A stacker's lifting carriage needs an upper cross member, from which both forks hang. Take its centre as datum. End cheeks stand with their inner faces 288 to each side. Two lugs, 152.5 to 164.5 out, meet its front face 25 ahead; lugs and cheeks hold a fork shaft 65 ahead. At the hydraulic relief each lug pulls 7.4 kN forward and 3.6 down, each cheek 3.8 forward and 1.9 down. Roller plates, 174 to 189 out, support it from behind. An upright 80 wide and 50 deep supports its middle from 30 below. A cable arm hangs beneath, 50 to 55 left. A junction box on the rear face takes two M4 screws, 62 and 144 left and 5 above the centre. The mast is 30 behind and the fork shanks 40 ahead. On the mast's left side a pad and the top end switch reach to 28 behind; the switch senses this member's rear face. Indoor use, 300 a year.

The member is bent both downward and forward and is twisted by the shaft's offset, so a closed section suits it. I saw a rectangular tube of S355, 60 high, 50 deep and 5 thick, to 576 long. This is not a usual stock size: it must be ordered from a tube mill as a special section, 173 m or about 1.3 t a year, and the mill's least batch settled before release. Its ends meet the cheeks square, and its flat faces give seats to the lugs, plates and upright.

The 50 mm depth leaves 5 to the mast behind, only 3 to the mast's pad and end switch, and 15 to the fork shanks in front.

Suppose the upright alone took the vertical load. Each fork's 5.5 kN acts 165 beyond the upright's edge, which gives about 61 MPa. The cheek's forward pull, 113 outside the roller plate, adds about 32. The sum stays near 95 MPa even if both peaks met at one place.

The only machining is two M4 holes through the 5 mm rear wall, for the junction box.

The part in build123d (millimetres):

```python
"""Upper cross tube."""

from collections import namedtuple
from build123d import *

Case = namedtuple("Case", "width height depth fins", defaults=(0,))
BODY_Y = 297
SKIRT_Z = 290
MAST_HALF = 235
PAD_T = 12
LIFT = 1000
FORK_Z = 90 + LIFT
CROSS_Y, CROSS_H, CROSS_T, CROSS_R, CROSS_Z = (415, 465), 60, 5, 8, (FORK_Z + 35, FORK_Z + 345)
CHEEK_X = 288
PANEL_Y = 98
DUCT_Z = 620
ROW_GAP = 40
EAR = 12
CASES = {
    "Computer": Case(170, 88, 60, 12), "Network switch": Case(50, 80, 60), "Fuse box": Case(104, 70, 50),
    "Main contactor": Case(50, 60, 55), "Pump contactor": Case(50, 60, 55), "Charge contactor": Case(30, 55, 45),
    "PLC": Case(80, 90, 60), "Safety controller": Case(70, 90, 85), "Branch fuses": Case(34, 80, 45), "Traction drive": Case(120, 90, 55, 9),
    "Steering drive": Case(80, 90, 45, 6), "Converter": Case(90, 70, 40, 7), "Sounder": Case(40, 40, 38),
    "Inertial unit": Case(40, 36, 36), "Radio": Case(48, 100, 40), "Junction box": Case(70, 40, 36)}
UPPER_ROW = {"Computer": -235, "Network switch": -90, "Pump contactor": 89, "Main contactor": 166, "Fuse box": 270}
LOWER_ROW = {"PLC": -283, "Safety controller": -182, "Branch fuses": 48, "Steering drive": 130, "Traction drive": 260}
CONVERTER_AT, SOUNDER_AT, INERTIAL_AT, RADIO_AT, JUNCTION_AT = (-215, 610), (-100, 570), (250, 70), (375, 1225), (-103, FORK_Z + 322)
CHARGE_CONTACTOR_AT = (122, 75)
BACK = Rot(90, 0, 0)
HALF_TURN = Rot(0, 0, 180)
CUT = Mode.SUBTRACT


def both(v):
    return -v, v


def middle(span):
    return sum(span) / 2


def length(span):
    return abs(span[1] - span[0])


def disc(d, zs, mode=Mode.ADD, at=(Pos(),)):
    with Locations(*[(Pos(*p) if isinstance(p, tuple) else p) * Pos(Z=middle(zs)) for p in at]):
        Cylinder(d / 2, length(zs), mode=mode)


def holes(places, d, depth):
    """Holes that go in against the z axis of each place."""
    disc(d, (-depth, 0), CUT, places)


def box_section(w, h, wall, r):
    with BuildSketch() as s:
        RectangleRounded(w, h, r)
        RectangleRounded(w - 2 * wall, h - 2 * wall, r - wall, mode=CUT)
    return s.sketch


def ear_holes(name):
    case = CASES[name]
    return [Pos(x, 8 + case.height / 2) for x in both((case.width + EAR) / 2)]


def case_place(name):
    """Where a cased unit hangs: its terminals face the cable duct, or the way its cable comes."""
    if name in UPPER_ROW:
        return Pos(UPPER_ROW[name], PANEL_Y, DUCT_Z + ROW_GAP) * BACK
    if name in LOWER_ROW:
        return Pos(LOWER_ROW[name], PANEL_Y, DUCT_Z - ROW_GAP) * BACK * HALF_TURN
    return {"Converter": Pos(CONVERTER_AT[0], BODY_Y, CONVERTER_AT[1]) * BACK * HALF_TURN,
            "Sounder": Pos(SOUNDER_AT[0], BODY_Y, SOUNDER_AT[1]) * BACK * HALF_TURN,
            "Inertial unit": Pos(*INERTIAL_AT, SKIRT_Z) * HALF_TURN,
            "Charge contactor": Pos(*CHARGE_CONTACTOR_AT, SKIRT_Z) * HALF_TURN,
            "Radio": Pos(-MAST_HALF - PAD_T, *RADIO_AT) * Rot(0, 0, -90) * BACK,
            "Junction box": Pos(JUNCTION_AT[0], CROSS_Y[0], JUNCTION_AT[1]) * BACK}[name]


def case_holes(*names):
    return [case_place(name) * hole for name in names for hole in ear_holes(name)]


def cross_tube():
    return Plane.YZ * box_section(length(CROSS_Y), CROSS_H, CROSS_T, CROSS_R)


with BuildPart() as p:
    extrude(cross_tube(), CHEEK_X, both=True)
    holes([Pos(0, -middle(CROSS_Y), -CROSS_Z[1]) * at for at in case_holes("Junction box")], 4, CROSS_T)

result = p.part
```
